A camera head tilts 55° each way from upright on an arm. This piece turns the arm and forms its axle. Datum: tilt axis x, with x = 0 in the arm's middle.

The arm's zinc hub runs from x −4 to 4. Its bore is 6.06 mm with flats 4.66 mm apart, facing front and back. Beyond it, on the left, a separate bush must be carried and driven; its bore has the same size, with ribs that stand 5.9 and 4.5 mm apart to grip the axle, and it needs the axle to reach x −8. On the right, a saddle of 8.2 mm bore lies from x 4.4 to 6.2, and a wall stands at 10.1.

The PA6 pinion has 12 teeth, module 0.5, 20°, shift +0.3. Its axis is 13.55 mm below, and it covers x 6.5 to 11.

Driving torque is 175 N mm. A side knock puts 220 N on the saddle. The head must not flop in its hub. Make 300,000 yearly.

One acetal moulding does the work of gear, journal and axle, so no joint between them can slip. The 13.55 mm centre distance suits a 42-tooth wheel with shift −0.3. I keep 14 teeth, which span 120° for 110° of travel. The tooth force is 175 / 10.5 = 17 N over 3.2 mm of width.

An 8 mm trunnion turns in the saddle and ends 0.15 mm from the wall. The axle is 6 mm with flats 4.6 mm apart, so it slides through the hub by hand. Over the 2.5 mm next to the trunnion, six ribs 0.4 mm wide make it 0.1 mm larger across than the bore; they crush and take out the play. A 0.4 mm chamfer leads the far end into the bush.

Coring from both ends evens the walls. Side slides form the axle, which needs no draft. Under the knock I estimate 50 MPa against a yield of 65, to be tested.

The part in FreeCAD (millimetres):

```python
"""Tilt sector. The sector, its trunnion and the flatted axle, which slides through the hub by hand and is squeezed home over its ribs."""

import FreeCAD as App
import Part
from FreeCAD import Vector
from math import acos, cos, pi, radians, sin, sqrt, tan

DRAFT = 0.6
PLAY = 0.15
TILT_MODULE = 0.5
TILT_TEETH = 42
SECTOR_TEETH = 14
TILT_SHIFT = 0.3
TILT_MOTOR_X = 11.7
AXLE_D, AXLE_FLATS, AXLE_END, KEY_PLAY, TRUNNION_D = 6, 4.6, -8, 0.06, 8
CRUSH, CRUSH_W, CRUSH_L, CRUSH_PITCH = 0.1, 0.4, 2.5, 3  # crush ribs join hub, axle and bush without play
SECTOR_X = 6.6
SECTOR_W = 3.2
BRACKET_T = 1.6
THRUST_RIGHT = TILT_MOTOR_X - BRACKET_T
ARM_W = 8


def across(shape, x):
    """Turn a shape that stands on the XY plane to run along +x from x; its own +x then points down."""
    return shape.rotated(Vector(0, 0, 0), Vector(0, 1, 0), 90).translated(Vector(x, 0, 0))


def flatted(d, flats, start, length):
    side = flats / 2
    reach = sqrt((d / 2) ** 2 - side**2)
    a, b = Vector(reach, -side, 0), Vector(reach, side, 0)
    c, e = Vector(-reach, side, 0), Vector(-reach, -side, 0)
    outline = [
        Part.Arc(a, Vector(d / 2, 0, 0), b).toShape(),
        Part.LineSegment(b, c).toShape(),
        Part.Arc(c, Vector(-d / 2, 0, 0), e).toShape(),
        Part.LineSegment(e, a).toShape(),
    ]
    return across(Part.Face(Part.Wire(outline)).extrude(Vector(0, 0, length)), start)


def gear(module, teeth, shift, count):
    """Involute teeth of 20 degrees, thinned for backlash; count leaves a sector about +x."""
    pitch, angle = module * teeth / 2, radians(20)
    base, root, tip = pitch * cos(angle), pitch + module * (shift - 1.25), pitch + module * (shift + 1)
    start = max(base, root)
    middle = (2 * start + tip) / 3
    step = 2 * pi / teeth
    fan = step * (count - 0.2) / 2

    def polar(r, a):
        return Vector(r * cos(a), r * sin(a), 0)

    def flank(r, side, turn):
        roll = acos(min(base / r, 1))
        half = (pi / 2 + 2 * shift * tan(angle) - 0.1) / teeth + tan(angle) - angle - tan(roll) + roll
        return polar(r, turn + side * half)

    centre = Vector(0, 0, 0)
    last = polar(root, -fan)
    outline = [Part.LineSegment(centre, last)]
    for i in range(count):
        turn = step * (i - (count - 1) / 2)
        outline += [
            Part.Arc(last, polar(root, turn - 0.35 * step), flank(root, -1, turn)),
            Part.LineSegment(flank(root, -1, turn), flank(start, -1, turn)),
            Part.Arc(flank(start, -1, turn), flank(middle, -1, turn), flank(tip, -1, turn)),
            Part.LineSegment(flank(tip, -1, turn), flank(tip, 1, turn)),
            Part.Arc(flank(tip, 1, turn), flank(middle, 1, turn), flank(start, 1, turn)),
            Part.LineSegment(flank(start, 1, turn), flank(root, 1, turn)),
        ]
        last = flank(root, 1, turn)
    outline += [
        Part.Arc(last, polar(root, turn + 0.35 * step), polar(root, fan)),
        Part.LineSegment(polar(root, fan), centre),
    ]
    return Part.Face(Part.Wire([curve.toShape() for curve in outline]))


def crush_ribs(start, outer):
    """Two ribs at each flat of the axle and one at each round side, from x = start; their faces lie so much over the axle's sizes."""
    flat_ribs = [
        Part.makeBox(CRUSH_L, TRUNNION_D, CRUSH_W, Vector(start, -TRUNNION_D / 2, z - CRUSH_W / 2))
        for z in (-CRUSH_PITCH / 2, CRUSH_PITCH / 2)
    ]
    round_ribs = Part.makeBox(CRUSH_L, CRUSH_W, TRUNNION_D, Vector(start, -CRUSH_W / 2, -TRUNNION_D / 2))
    return round_ribs.multiFuse(flat_ribs).common(flatted(AXLE_D + outer, AXLE_FLATS + outer, start, CRUSH_L))


end = THRUST_RIGHT - PLAY
axle = flatted(AXLE_D, AXLE_FLATS, AXLE_END, ARM_W / 2 - AXLE_END)
axle = axle.makeChamfer(0.4, [edge for edge in axle.Edges if edge.BoundBox.XMax < AXLE_END + 0.1])
sector = across(gear(TILT_MODULE, TILT_TEETH, -TILT_SHIFT, SECTOR_TEETH).extrude(Vector(0, 0, SECTOR_W)), SECTOR_X)
for shape in (
    across(Part.makeCylinder(TRUNNION_D / 2 + 0.8, SECTOR_W), SECTOR_X),
    across(Part.makeCylinder(TRUNNION_D / 2, end - ARM_W / 2), ARM_W / 2),
    axle,
    crush_ribs(ARM_W / 2 - CRUSH_L, KEY_PLAY + CRUSH),
):
    sector = sector.fuse(shape)
sector = sector.removeSplitter()
for x, d, deep in ((end, 4.4, ARM_W / 2 + 1.5 - end), (AXLE_END, 2.6, ARM_W / 2 + 1.5 - AXLE_END)):  # cored from both ends
    core = Part.makeCone(
        d / 2, d / 2 - abs(deep) * tan(radians(DRAFT)), abs(deep), Vector(x, 0, 0), Vector(deep, 0, 0)
    )
    sector = sector.cut(core)

result = sector
Part.show(result)
```
